This piece closes the electronics bay of a 35 g quadcopter from below and holds its battery. Datum: the ground under the centre; x left, y aft, z up, in mm.

- Ducts: outer radius 17.2 at (±23.5, ±23.5), lower edge at z 18.5. Fairing above z 20.5.
- Four posts, 1.1 pilots, end at z 19.9, 18.4 out on each axis; 5 mm rubber dampers stand 0.15 proud.
- Board underside z 20.7. Below it: motor sockets 3.4 × 5.2 × 4.2 deep at (±14, ±3.1), plugged from below; flow lens at x 24.3; laser ranger at x -25; service socket, mouth at y 26.8, for a 7 × 2.8 plug from behind; two 1.5 mm power wires leaving aft near x ±4.9; a 0.5 mm aerial leaving forward at x -3.6.
- Battery: 8 g, 11.3 × 6 × 54, edges rounded 1.2, pushed in from the rear by hand, top at z 17. Its 13.2 wide cap begins at y 23.

A crash pulls the battery with 6 N any way. Yearly need: 60,000.

The battery must slide by hand yet stay put at 6 N, so the holder itself is the spring. I mould the piece in PA6, which bends repeatedly without cracking.

Two straps, 3.8 mm wide and 0.8 mm thick, carry crowned pads that a 6 mm battery pushes down by 0.4 mm. They press it into 45° runners, which centre it. I estimate 10 N to slide it. Two guides 11.8 mm apart stop the 13.2 mm cap, and a turned-up front lip leads the battery's nose under the plate.

The plate is a 0.7 mm cross that clears the ducts by 0.3 mm. Its middle is open above the battery, so the tool can reach through and form the straps without slides. Screw heads sink into four bosses, which also close the dampers. There are windows for both sensors and the motor plugs, and a 7.4 mm gap for the service plug. Two notches, 1.2 mm wide, grip the 1.5 mm power wires.

The model, in build123d:

```python
"""Cradle."""

import functools
import math
from build123d import *

ARM = 23.5
DUCT_R = 16.5
WALL = 0.7
DRAFT = 1
RIB = 0.6
POST_AT = 18.4
POST_Z = 19.9
CELL_W = 11.3
CELL_H = 6
CELL_ROUND = 1.2
BELLY_Z = 17
CRADLE_TOP = 20.2
CRADLE_R = DUCT_R + WALL + 0.3
CRADLE_REACH = (29.2, -23.4, 29)  # side, front, rear
CRADLE_CORNER = (2.5, 1.5)  # side and front, rear
CRADLE_ROUND = 1.2
CHANNEL_W = 12.1  # for cells to 11.7 wide
CHANNEL_H = 6.6  # and to 6.5 thick
RAIL_T = 1.3
RAIL_Z = 14.8
RAIL_Y = (-8.4, 7)
STRAP_Y = (2.3, 6.2)
STRAP_T = 0.8
STRAP_BOW = 0.4
CELL_SQUEEZE = 0.4  # the pad on each strap is sprung this far
STRAP_PAD = (9, 1.8)  # radius of its crown, length of its ramp
RUNNERS = [(RAIL_Y[0], -6.6), (-1.8, 1.8)]  # a V over the cell's edges, which centres it, takes the straps' force and keeps its nose off the board
RUNNER = (1.7, 1.6)  # width, length of its ramp
RAMP = (2, 1)  # length and rise of the bay's front lip
GUIDE_W = 11.8
GUIDE_T = 0.8
GUIDE_Z = 15.3
GUIDE_Y = (12.4, 23)
BRACE_Z = 16
BAY = [(0, -16.3), (5.9, -16.3), (7.8, -11), (CHANNEL_W / 2, RAIL_Y[0]), (CHANNEL_W / 2, RAIL_Y[1]), (9.2, 11.6), (5.6, 15.8), (0, 15.8)]
PLUG_WINDOW = [(9.4, 7.2), (13, 7.2), (16.2, 6.2)]
SERVICE_WINDOW = (8.4, 5.6, 24.7)  # width, length, place
FLOW_AT = 24.3
FLOW_WINDOW = (5.2, 6)
RANGER_AT = -25
RANGER_WINDOW = (3.8, 5.7)
WINDOW_BEVEL = 0.3
SHROUD_Z = 19
SERVICE_GAP = 7.4  # JST SH plug, four ways, 7 over its ears
REAR_WALL = 1.4
LEAD_NOTCH = (1.2, 19.1, 4.9)  # width, height and place of the wire in it
SCREW_HOLE = 1.7
HEAD_HOLE = 3.1
SEAT = 0.7
AERIAL_AT = (-3.6, -15.4)
UP = (Align.CENTER, Align.CENTER, Align.MIN)
DOWN = (Align.CENTER, Align.CENTER, Align.MAX)
CORNERS = [(1, -1), (-1, -1), (-1, 1), (1, 1)]  # front left, front right, rear right, rear left
ROTORS = [(sx * ARM, sy * ARM) for sx, sy in CORNERS]
POSTS = [(POST_AT, 0), (0, POST_AT), (-POST_AT, 0), (0, -POST_AT)]


def lean(height, angle=DRAFT):
    return height * math.tan(math.radians(angle))


def cross_plan(reach, clear, corners, inset=0):
    """The cross that lies between the four ducts; corners: their radius at the sides and the front, and at the rear."""
    side, front, rear = reach
    with BuildSketch() as plan:
        Rectangle(2 * (side - inset), ARM)
        with Locations((0, (front + rear) / 2)):
            Rectangle(ARM + 2, rear - front - 2 * inset)
        with Locations(*ROTORS):
            Circle(clear + inset, mode=Mode.SUBTRACT)
        fillet(plan.vertices().filter_by_position(Axis.Y, -2 * ARM, ARM), corners[0] - inset)
        fillet(plan.vertices().group_by(Axis.Y)[-1], corners[1] - inset)
    return plan.sketch


def both_sides(half):
    return half + [(-x, y) for x, y in half[::-1] if x]


def channel_section(side=0, under=0):
    """The room for the cell between the rails, over the bowed straps; side and under: the walls round it."""
    half, top, floor = CHANNEL_W / 2 + side, BELLY_Z + WALL, BELLY_Z - CHANNEL_H - under
    toe = half - lean(top - floor)
    with BuildSketch(Plane.XZ) as section:
        with BuildLine():
            Polyline(*both_sides([(toe, floor), (half, top)]))
            ThreePointArc((-toe, floor), (0, floor + STRAP_BOW), (toe, floor))
        make_face()
        fillet(section.vertices().group_by(Axis.Y)[0], 0.8 + side)
    return section.sketch


def front_lip(thickness):
    """The bay's front edge is turned up, so that the cell's nose rides down under it."""
    (half, y), (length, rise) = BAY[1], RAMP
    with BuildPart() as lip:
        with BuildSketch(Plane.YZ):
            Polygon((y - 0.1, BELLY_Z), (y, BELLY_Z), (y + length, BELLY_Z + rise), (y + length, BELLY_Z + rise + thickness), (y - 0.1, BELLY_Z + thickness - 0.05), align=None)
        extrude(amount=half + 0.4, both=True)
    return lip.part


def strap_pad(front):
    """A crowned pad on a strap, with a ramp toward the rear."""
    (radius, ramp), length = STRAP_PAD, STRAP_Y[1] - STRAP_Y[0] - 0.3
    root, crown = BELLY_Z - CHANNEL_H - 0.1, BELLY_Z - CELL_H + CELL_SQUEEZE
    with BuildPart() as pad:
        with BuildSketch(Plane.YZ), Locations((front, root)):
            Polygon((0, 0), (length, 0), (length, STRAP_BOW), (length - ramp, crown - root + 0.1), (0.1, crown - root + 0.1), align=None)
        extrude(amount=CELL_W / 2, both=True)
        with Locations((0, 0, crown - radius)):
            Cylinder(radius, ARM, rotation=(90, 0, 0), mode=Mode.INTERSECT)
    return pad.part


def runner(front, rear):
    """It hangs on a rail, and its 45 degree face lies on the cell's rounded edge."""
    (width, ramp), half = RUNNER, CHANNEL_W / 2
    low = BELLY_Z + CELL_W / 2 - half - CELL_ROUND * (2 - math.sqrt(2))
    top = low + width + 0.4
    with BuildPart() as part:
        with BuildSketch(Plane.XZ.offset(-rear)):
            Polygon((half - width, low + width), (half + 0.1, low - 0.1), (half + WALL, low - 0.1), (half + WALL, top), (half - width, top), align=None)
        extrude(amount=rear - front)
        with BuildSketch(Plane.YZ):
            Polygon((rear - ramp, low - 0.1), (rear, low - 0.1), (rear, low + width - 0.1), align=None)
        extrude(amount=CHANNEL_W, mode=Mode.SUBTRACT)
    return part.part


@functools.cache
def make_cradle():
    """Belly plate with the cell's rails and straps; it closes the electronics bay."""
    floor, half = BELLY_Z + WALL, CHANNEL_W / 2
    low, (near, far) = BELLY_Z - CHANNEL_H - 2 * STRAP_T, STRAP_Y
    with BuildPart() as straps:
        extrude(channel_section(RAIL_T, STRAP_T), amount=ARM, both=True)
        extrude(channel_section(), amount=ARM, both=True, mode=Mode.SUBTRACT)
        with BuildSketch(Plane.YZ) as side:
            Polygon((RAIL_Y[0], floor), (RAIL_Y[0] + 0.2, RAIL_Z), (-far - 0.1, RAIL_Z), (-far + 0.1, low), (-near - 0.1, low), (-near + 0.1, RAIL_Z),
                    (near - 0.1, RAIL_Z), (near + 0.1, low), (far - 0.1, low), (far + 0.1, RAIL_Z), (RAIL_Y[1] + 0.6, BRACE_Z), (RAIL_Y[1] + 0.7, floor), align=None)
            fillet(side.vertices().group_by(Axis.Y)[1].sort_by(Axis.X)[1:-1], 0.8)
        extrude(amount=CHANNEL_W, both=True, mode=Mode.INTERSECT)
        add([strap_pad(y) for y in (near + 0.15, 0.15 - far)])
        add([runner(*ends).mirror(Plane.YZ) for ends in RUNNERS] + [runner(*ends) for ends in RUNNERS])
    with BuildPart() as guide:
        inner = ARM - GUIDE_W / 2 - GUIDE_T
        for z, outer in ((GUIDE_Z, inner + GUIDE_T), (BELLY_Z, CRADLE_R + CRADLE_ROUND + 0.1)):
            with BuildSketch(Plane.XY.offset(z)):
                with Locations((ARM, ARM)):
                    Circle(outer)
                    Circle(inner, mode=Mode.SUBTRACT)
                with Locations((0, GUIDE_Y[0])):
                    Rectangle(ARM, GUIDE_Y[1] - GUIDE_Y[0], align=Align.MIN, mode=Mode.INTERSECT)
            extrude(amount=BELLY_Z + CRADLE_ROUND + 0.1 - z)
        chamfer(guide.edges().group_by(Axis.Z)[0].sort_by(Axis.Y)[-1], 0.7)
        with BuildSketch(Plane.XY.offset(BRACE_Z)):
            Polygon((half + 0.5, RAIL_Y[1] + 0.2), (half + 1.2, RAIL_Y[1] - 0.4), (10.4, 11.7), (9.6, 12.8), (9.3, 11.5), align=None)
        extrude(amount=floor - BRACE_Z - 0.1)
    with BuildPart() as room:
        extrude(Pos(Z=floor) * cross_plan(CRADLE_REACH, CRADLE_R, CRADLE_CORNER, WALL), amount=CRADLE_TOP - floor)
        fillet(room.edges().group_by(Axis.Z)[0], CRADLE_ROUND - WALL)
        split(bisect_by=Plane.XZ.offset(REAR_WALL - CRADLE_REACH[2]))
    with BuildPart() as cradle:
        extrude(Pos(Z=BELLY_Z) * cross_plan(CRADLE_REACH, CRADLE_R, CRADLE_CORNER), amount=CRADLE_TOP - BELLY_Z)
        fillet(cradle.edges().group_by(Axis.Z)[0], CRADLE_ROUND)
        add([guide.part, guide.part.mirror(Plane.YZ)])
        add(room.part, mode=Mode.SUBTRACT)
        with Locations((RANGER_AT, 0, floor)):
            Box(RANGER_WINDOW[0] + 2 * RIB, RANGER_WINDOW[1] + 2 * RIB, SHROUD_Z - floor, align=UP)  # shades the ranger
        with BuildSketch(Plane.XY.offset(BELLY_Z)):
            Polygon(*both_sides(BAY), align=None)
            for turn in (0, 180):
                Polygon(*[(x, -y) for x, y in PLUG_WINDOW], *PLUG_WINDOW[::-1], align=None, rotation=turn)
            with Locations((0, SERVICE_WINDOW[2])):
                RectangleRounded(*SERVICE_WINDOW[:2], 0.8)
            with Locations((FLOW_AT, 0)):
                RectangleRounded(*FLOW_WINDOW, 1.6)
            with Locations((RANGER_AT, 0)):
                RectangleRounded(*RANGER_WINDOW, 0.3)
        extrude(amount=SHROUD_Z - BELLY_Z, mode=Mode.SUBTRACT)
        with BuildSketch(Plane.XY.offset(BELLY_Z)), Locations((RANGER_AT, 0)):
            RectangleRounded(RANGER_WINDOW[0] + 2 * WINDOW_BEVEL, RANGER_WINDOW[1] + 2 * WINDOW_BEVEL, 0.3 + WINDOW_BEVEL)
        extrude(amount=WINDOW_BEVEL + 0.1, taper=45, mode=Mode.SUBTRACT)
        with Locations((0, CRADLE_REACH[2], BELLY_Z)):
            Box(SERVICE_GAP, 3 * REAR_WALL, CRADLE_TOP - BELLY_Z, align=UP, mode=Mode.SUBTRACT)  # way in for the service plug
        with BuildSketch(Plane.XZ.offset(-CRADLE_REACH[2])):  # two notches grip the power lead, so that it doesn't bend at its solder
            with Locations((0, CRADLE_TOP)), GridLocations(2 * LEAD_NOTCH[2], 0, 2, 1):
                SlotCenterToCenter(2 * (CRADLE_TOP - LEAD_NOTCH[1]), LEAD_NOTCH[0], rotation=90)
        extrude(amount=REAR_WALL + 0.2, mode=Mode.SUBTRACT)
        with Locations((AERIAL_AT[0], CRADLE_REACH[1], CRADLE_TOP)):
            Box(1.6, 2 * CRADLE_CORNER[0], 1, align=DOWN, mode=Mode.SUBTRACT)  # way out for the aerial
        add([straps.part, front_lip(WALL)])
        with BuildSketch(Plane.XY.offset(BELLY_Z - CELL_H)):  # the rails' mouth flares
            Polygon(*both_sides([(half - 0.2, far - 1.5), (half + 0.7, RAIL_Y[1] + 1)]), align=None)
        extrude(amount=CELL_H + WALL, mode=Mode.SUBTRACT)
        with Locations(*[(x, y, POST_Z) for x, y in POSTS]):
            Cylinder(HEAD_HOLE / 2 + 0.6, POST_Z - floor, align=DOWN)
        with Locations(*[Location((x, y, BELLY_Z), (180, 0, 0)) for x, y in POSTS]):
            CounterBoreHole(SCREW_HOLE / 2, HEAD_HOLE / 2, POST_Z - SEAT - BELLY_Z, depth=POST_Z - BELLY_Z)
    return cradle.part


result = make_cradle()
```
